A mower's height actuator needs a fork at its fixed end; design one side of it. Take the actuator's pin as datum.

The pin is 10 mm in diameter and the actuator's eye is 26 mm wide. The actuator's gearbox is wider than the fork and begins 18 mm in front of the pin. Behind the pin stands the front face of a 25 mm high box tube, 31.8 mm away. The tube's wall is 3 mm thick and its corners have an outside radius of 6 mm. The tube's centre line is 7.2 mm below the pin. The actuator pushes or pulls with up to 3 kN, shared by the two sides of the fork. Its line slopes 6 to 8° down toward the front and swings slowly by about 2° as the deck rises.

Each machine has two such forks, so we need 1,200 pieces a year. They sit under the shell but see dust and damp.

Each side of the fork carries 1.5 kN, so a flat plate is enough. I cut it by laser from 6 mm S235; the profile needs no bending or machining.

The rear edge is 25 mm high and lies flush with the tube's face, but the tube's round corners let only its middle 13 mm touch. I count on the weld there alone, a fillet with a 3 mm throat on each side of the plate. Its direct stress is 1,500 / (13 × 6) = 19 MPa. The force passes up to 11.6 mm above the edge's middle and adds 1,500 × 11.6 / (6 × 13² / 6) = 103 MPa of bending. Together that is 122 MPa, below the 208 MPa or so that a fillet weld in S235 may carry.

The hole is 10.3 mm, so the pin goes in after painting with little play. Bearing pressure is 1,500 / (10 × 6) = 25 MPa. Around the pin the plate reaches 16 mm forward, 15 mm up and nearly 17 mm down, with 12 mm corner radii, leaving nearly 11 mm of metal in front of the hole. The gearbox clears the plate by about 1.5 mm where the actuator slopes most.

CAD program (OpenSCAD, mm):

```openscad
// Anchor cheek, drawn lying flat: the origin is on the pin's axis, x points to the rear and y up. The constants are places on the machine, where z is up.

$fn = 96;
eps = 0.01;

BEND_R = [[1, 1], [1.5, 1.5], [2, 2.5], [3, 4], [4, 5], [5, 6], [6, 8]];  // inside radius for each sheet thickness
RAIL_Z = 258;
PLATE_T = 6;
PLATE_TOP = 454;
ROCK_X = [-312, 278];
LINK_T = 6;
ACT_MID = 320;
ACT_PIN = 10.2;
LEVER = 144;
ACT_TILT = 6;  // the actuators' end switches stop the deck at both ends of its travel
ACT_WAY = [-cos(ACT_TILT), 0, -sin(ACT_TILT)];
LEVER_TIP = [ROCK_X[0], 0, RAIL_Z] + LEVER * [-sin(ACT_TILT), 0, cos(ACT_TILT)];
ACT = LEVER_TIP - ACT_WAY * ACT_MID;
ANCHOR = [50, 25, 3];
ANCHOR_X = 48;
ANCHOR_Z = PLATE_TOP - PLATE_T - lookup(PLATE_T, BEND_R) - ANCHOR[1] / 2;  // the box tube's centre line, close under the flange of the plate that the tube is welded to; the flange takes the tube's moment

CORNER_R = 12;

reach = ANCHOR_X - ANCHOR[0] / 2 - ACT[0];
low = ANCHOR_Z - ANCHOR[1] / 2 - ACT[2];
high = ANCHOR_Z + ANCHOR[1] / 2 - ACT[2];

// Rounded around the pin, with sharp corners at the anchor tube.
module outline() {
    hull() {
        offset(r = CORNER_R) offset(delta = -CORNER_R)
            polygon([[-16, -15], [reach, low], [reach, high], [10, 15], [-16, 15]]);
        polygon([[0, 0], [reach, low], [reach, high]]);
    }
}

module cheek() {
    difference() {
        linear_extrude(height = LINK_T) outline();
        translate([0, 0, -eps])
            cylinder(r = ACT_PIN / 2 + 0.05, h = LINK_T + 2 * eps);
    }
}

cheek();
```
